An operator's console stands beside a machine on a member that swings round an upright pivot near the floor. We need that member.

Measure from the console's upright axis and the floor. The pivot's hub is a block 70 mm wide and 80 mm high. The face that takes the member is 253 mm to the right of the axis, seen from the front, with its middle at 108 mm height. The console's mounting box sits on the axis with its underside at 795 mm. Four 5 mm cables arrive low down from the machine's rear side, close to the hub, and must come out at the top, protected from feet and trolleys.

Somebody may lean on the console's shelf with 300 N, 228 mm in front of the axis. The screen, whose top edge is at 1086 mm, should not visibly give way. The member swings through 110 degrees by hand. 120 a year.

A single bent tube carries the console and shields its cables at once. It is S235 tube, 57 mm across with a 4 mm wall, running 253 mm out from the hub and up to 795 mm, with one bend of 130 mm radius. Both ends are square cuts, welded to the hub and the box.

Leaning bends the root with 300 N x 253 = 76 N m and twists it with 300 N x 228 = 68 N m, about 12 MPa together. What counts is give. The 68 N m forward moment bends the upright by 0.33 mm and twists the level leg enough for another 0.32 mm at the top. Together that is 0.65 mm at the tube's top. The tube's end also tilts by 1.4 mrad, which makes it 1.1 mm at the screen's top edge, 291 mm higher: still too little to notice.

A 25 mm hole in the rear wall, 32 mm from the hub, lets the cables in through a grommet. It lies at mid-height, where downward bending stresses the tube least. The 49 mm bore leaves the four cables loose.

CAD program (build123d, mm):

```python
"""Arm."""

from build123d import *

LEFT = (-1, 0, 0)
REAR = (0, 1, 0)
CUT = Mode.SUBTRACT
PIVOT, POST_X, ARM_D, ARM_WALL, ARM_R, ARM_Z = (-1102, 430), -1390, 57, 4, 130, 108
HUB = 70
ARM_HOLE = 32
ARM_HOLE_D = 25
POST_HEAD_Z = (795, 855)


def rods(points, way, d, length, mode=Mode.ADD):
    """Cylinders that start at the points and run along way."""
    with Locations(*[Plane(point, z_dir=way) for point in points]):
        Cylinder(d / 2, length, align=(Align.CENTER, Align.CENTER, Align.MIN), mode=mode)


ARM_REACH, ARM_TOP = PIVOT[0] - HUB / 2 - POST_X, POST_HEAD_Z[0]

with BuildPart() as arm:
    with BuildLine(Plane.XZ):
        FilletPolyline((ARM_REACH, ARM_Z), (0, ARM_Z), (0, ARM_TOP), radius=ARM_R)
    with BuildSketch(Plane((ARM_REACH, 0, ARM_Z), z_dir=LEFT)):
        Circle(ARM_D / 2)
        Circle(ARM_D / 2 - ARM_WALL, mode=CUT)
    sweep()
    rods([(ARM_REACH - ARM_HOLE, 0, ARM_Z)], REAR, ARM_HOLE_D, ARM_D, CUT)  # the cables enter here

result = arm.part
```
